We need the screw collar of a two-port cap for GL25 solvent bottles, 5,000 a year. It turns round an insert that holds the tubes, and clamps a gasket onto the glass.

Heights are from the underside of the insert's head, a flat face 26.2 mm across.
- **Insert:** enters from above. Its neck is 18.7 mm across, flaring at 45° over the top 0.8 mm. Allow 0.25 to 0.4 mm of diametral play and 0.3 to 0.8 mm of end play.
- **Gasket:** 22.2 mm across, fitted from below. Its back starts 3.0 mm down at 19 mm diameter and falls outward at 20°.
- **Bottle:** lip 6.7 mm down. Cap thread 25.2 mm major, 22.8 mm minor, pitch 3.5 mm, right hand.

Fingers close it at up to 1.5 N m, which can clamp with 540 N. Stay within 40 mm diameter and 13 mm below the lip. Solvent reaches it only as spills, and it is autoclaved at 121 °C.

Polypropylene bears the autoclave, and 5,000 a year justifies a mould with an unscrewing core for the thread.

An inward shoulder with a 19 mm opening gives the insert's neck 0.3 mm of play. The opening's lower edge is 2.5 mm below the top, which leaves 0.5 mm of end play above the gasket. Its underside slopes at 20° to match the gasket's back. Its root is 3.1 mm thick and sees an estimated 17 MPa at 540 N, against a yield near 30 MPa; a 1.2 mm radius eases the corner.

The collar is 17.5 mm high and reaches 11.3 mm below the lip, leaving at most 2.9 pitches for the thread. A cone at the mouth leads the bottle in.

Thirty-six ribs, 32 mm across, give the fingers an edge. They run along the draw with 0.5° of draft. The 35 mm band would be 4.9 mm thick, so a groove cores it from below. Four webs across it hold the collar while the core unscrews.

The model, in FreeCAD:

```python
"""Collar. z = 0 is its lower edge; the underside of the insert's head rests on its top, at z = 17.5."""

import math

import FreeCAD as App
import Part
from FreeCAD import Vector

BAND_D, BAND_H, BAND_EDGE_R = 35, 4, 0.3
COLLAR_H = 17.5
GRIP_D = 32
RIBS, FLUTE_R, FLUTE_DEPTH, FLUTE_FOOT_R = 36, 1.2, 0.7, 0.6
DRAFT = 0.5  # ribs and flutes lean in toward the top
GL_D = 25.2
MOUTH_LEAD, THREAD_START = 0.6, 1  # cone that leads the bottle in
CORING_D, CORING_W, CORING_H, CORING_R = 30, 1.3, 2.3, 0.5  # groove that cores out the band
WEBS, WEB_W = 4, 3  # across the groove; they lead the melt in and hold the collar while its core unscrews
SHOULDER_T, OPENING_D, OPENING_LEAD = 2.5, 19, 0.8
SEAT_SLOPE = 20  # the shoulder's underside presses the gasket down on the bottle and in on the insert
CORNER_R = 1.2  # inside the collar
PLAY = 0.3
GASKET_D = 22.2
SEAT_DROP = (GASKET_D - OPENING_D) / 2 * math.tan(math.radians(SEAT_SLOPE))
CEILING = COLLAR_H - SHOULDER_T - SEAT_DROP
ORIGIN, AXIS = Vector(0, 0, 0), Vector(0, 0, 1)


def lean(height):
    return height * math.tan(math.radians(DRAFT))


def revolved(points):
    """Solid of revolution about Z from the (radius, height) corners of its profile."""
    corners = [Vector(r, 0, z) for r, z in points]
    return Part.Face(Part.makePolygon(corners + corners[:1])).revolve(ORIGIN, AXIS, 360)


grip_h = COLLAR_H - BAND_H
flute = Part.makeCone(FLUTE_R, FLUTE_R + lean(grip_h), grip_h)
flute = flute.makeFillet(FLUTE_FOOT_R, [e for e in flute.Edges if e.CenterOfMass.z < 0.01])

inner, outer = (CORING_D - CORING_W) / 2, (CORING_D + CORING_W) / 2
inset = CORING_H * math.tan(math.radians(2 * DRAFT))
coring = revolved([(inner, 0), (outer, 0), (outer - inset, CORING_H), (inner + inset, CORING_H)])
coring = coring.makeFillet(CORING_R, [e for e in coring.Edges
                                      if e.BoundBox.XLength > CORING_D / 2 and e.BoundBox.ZMin > 0.01])
web = Part.makeBox(2 * CORING_W, WEB_W, BAND_H, Vector(CORING_D / 2 - CORING_W, -WEB_W / 2, 0))
coring = coring.cut([web.rotated(ORIGIN, AXIS, i * 360 / WEBS) for i in range(WEBS)])

# Band, cored from below
band = Part.makeCone(BAND_D / 2, BAND_D / 2 - lean(BAND_H), BAND_H)
band = band.makeFillet(BAND_EDGE_R, [e for e in band.Edges if e.CenterOfMass.z > BAND_H - 0.01])
band = band.cut(coring)

# Grip; the flutes leave the ribs between them
grip = Part.makeCone(GRIP_D / 2, GRIP_D / 2 - lean(grip_h), grip_h, Vector(0, 0, BAND_H))
grip = grip.rotated(ORIGIN, AXIS, 180 / RIBS)  # puts the cone's seam in a flute, so that no rib is split
flute = flute.translated(Vector(GRIP_D / 2 - FLUTE_DEPTH + FLUTE_R, 0, BAND_H))
grip = grip.cut([flute.rotated(ORIGIN, AXIS, (180 + i * 360) / RIBS) for i in range(RIBS)])
collar = band.fuse(grip).removeSplitter()

# Mouth, thread, the shoulder's conical seat and its opening
bore = revolved([(0, 0), (GL_D / 2 + MOUTH_LEAD, 0), (GL_D / 2, THREAD_START), (GL_D / 2, CEILING),
                 (GASKET_D / 2, CEILING), (OPENING_D / 2, COLLAR_H - SHOULDER_T),
                 (OPENING_D / 2, COLLAR_H - OPENING_LEAD), (OPENING_D / 2 + OPENING_LEAD, COLLAR_H), (0, COLLAR_H)])
bore = bore.makeFillet(CORNER_R, [e for e in bore.Edges
                                  if e.BoundBox.XLength > GASKET_D + 2 * PLAY and e.BoundBox.ZMin > 0.01])
collar = collar.cut(bore)

result = collar
Part.show(result)
```
